At the back of a quadcopter's body, a cover has to close the end and hold the video antenna clear of the battery. Set x from the body's centre toward the tail and heights from the floor plate. Two posts, 5 mm in diameter, stand at x = 61, y = ±10.5; side covers occupy their lowest 3.6 mm and leave 29.8 mm between their inner faces, ending at x = 64 with a 1 mm bevel on their inner edges. The roof plate lies from 25 to 27 mm up and ends at x = 65. The antenna is 17 mm across and ends 26 mm beyond its mounting face. It screws to a 6.35 mm threaded jack with a hexagon 8 mm across flats, fitted from inside, whose coaxial lead runs forward into the body. A hand may push down on the antenna's end with 40 N. Propellers sweep to within 23.8 mm of the centreline at x = 79. Production is 300 a year.

The antenna is a lever. Its end is 48 mm behind the posts, and the cover grips them over 21.4 mm of height, so 40 N becomes 40 × 48 / 21.4 = 90 N at top and bottom, shared by two posts. A thick-walled body in PA12, printed from powder, is my answer; the push itself is to be tested.

Two 5.3 mm bores slide down over the posts, and the roof plate traps the cover from above. The neck is 29.3 mm wide, so it sits between the side covers with 0.25 mm each side. From x = 63 the body widens along their bevels to their outer line, then tapers.

A round boss, 12.5 mm across, points the antenna back and 20° up. Its end wall is 2 mm thick, with a hexagonal pocket behind it, 8.5 mm across flats, that keeps the jack from turning as the antenna is screwed on. The pocket runs on through the cover, so jack and lead go in from the front.

CAD program (CadQuery, mm):

```python
"""Tail. The floor plate's upper face, from which heights count, is at z = 13 (DECK_Z)."""

import math
import cadquery as cq

GUARD_FLOOR, ARM_T, PLATE_T, BAY = 5, 6, 2, 25
ARM_Z = GUARD_FLOOR
BOTTOM_Z = ARM_Z + ARM_T
DECK_Z = BOTTOM_Z + PLATE_T
ROOF_Z = DECK_Z + BAY
TOP_Z = ROOF_Z + PLATE_T
SIDES = (-1, 1)
PRINT_PLAY = 0.25
PANEL_END_X = 64
PLATE_END_X = 65
BODY_HALF = 16.5
REAR_POST = (61, 10.5)
SLEEVE_BORE = 5.3
PANEL_END_WALL = 1.6
KNUCKLE_H = 3.6
TAIL_X, TAIL_NECK = 57, BODY_HALF - PANEL_END_WALL - PRINT_PLAY  # between the panels
TAIL_BEND_X = 72
TAIL_PLAN = [(TAIL_X, TAIL_NECK), (63, TAIL_NECK), (64.8, BODY_HALF), (TAIL_BEND_X, BODY_HALF), (90, 12)]
TAIL_HEEL, TAIL_TIP_Z = (PANEL_END_X, DECK_Z + KNUCKLE_H), TOP_Z - 8
ANTENNA_AT = (85, 0, TOP_Z - 1)
ANTENNA_TILT = 20
TAIL_BOSS_D, TAIL_BOSS_L, TAIL_WALL = 12.5, 17, 2
SMA_D = 6.35
SMA_FLATS = 8


def pairs(*places):
    return [(x, side * y) for x, y in places for side in SIDES]


def both_sides(half):
    """The corners of one side, followed by their mirror image."""
    return [*half, *[(x, -y) for x, y in reversed(half) if y]]


ANTENNA_PLANE = cq.Plane(
    origin=ANTENNA_AT,
    xDir=(0, 1, 0),
    normal=(math.cos(math.radians(ANTENNA_TILT)), 0, math.sin(math.radians(ANTENNA_TILT))),
)


def back(z):
    return ANTENNA_AT[0] - (z - ANTENNA_AT[2]) * math.tan(math.radians(ANTENNA_TILT)), z


side = [(TAIL_X, TAIL_HEEL[1]), TAIL_HEEL, back(TAIL_TIP_Z), back(TOP_Z), (PLATE_END_X + PLATE_T, TOP_Z),
        (PLATE_END_X, ROOF_Z), (TAIL_X, ROOF_Z)]

plan = (
    cq.Workplane("XY")
    .polyline(both_sides(TAIL_PLAN)).close()
    .extrude(2 * TOP_Z)
    .edges("|Z").filter(lambda e: abs(e.Center().x - TAIL_BEND_X) < 0.01).fillet(40)
)
boss = cq.Workplane(ANTENNA_PLANE).circle(TAIL_BOSS_D / 2).extrude(-TAIL_BOSS_L)
# keeps the SMA jack from turning
socket = (
    cq.Workplane(ANTENNA_PLANE)
    .workplane(offset=-TAIL_WALL)
    .polygon(6, (SMA_FLATS + 2 * PRINT_PLAY) / math.cos(math.radians(30)))
    .extrude(-2 * BAY)
)
sma_hole = cq.Workplane(ANTENNA_PLANE).circle(SMA_D / 2 + 0.15).extrude(-TAIL_WALL)
posts = cq.Workplane("XY").pushPoints(pairs(REAR_POST)).circle(SLEEVE_BORE / 2).extrude(TOP_Z)

tail = (
    cq.Workplane("XZ")
    .polyline(side).close()
    .extrude(BODY_HALF + 1, both=True)
    .edges("|Y and >X").fillet(1.5)
    .intersect(plan)
    .union(boss)
    .cut(socket)
    .cut(sma_hole)
    .cut(posts)
)

result = tail
```
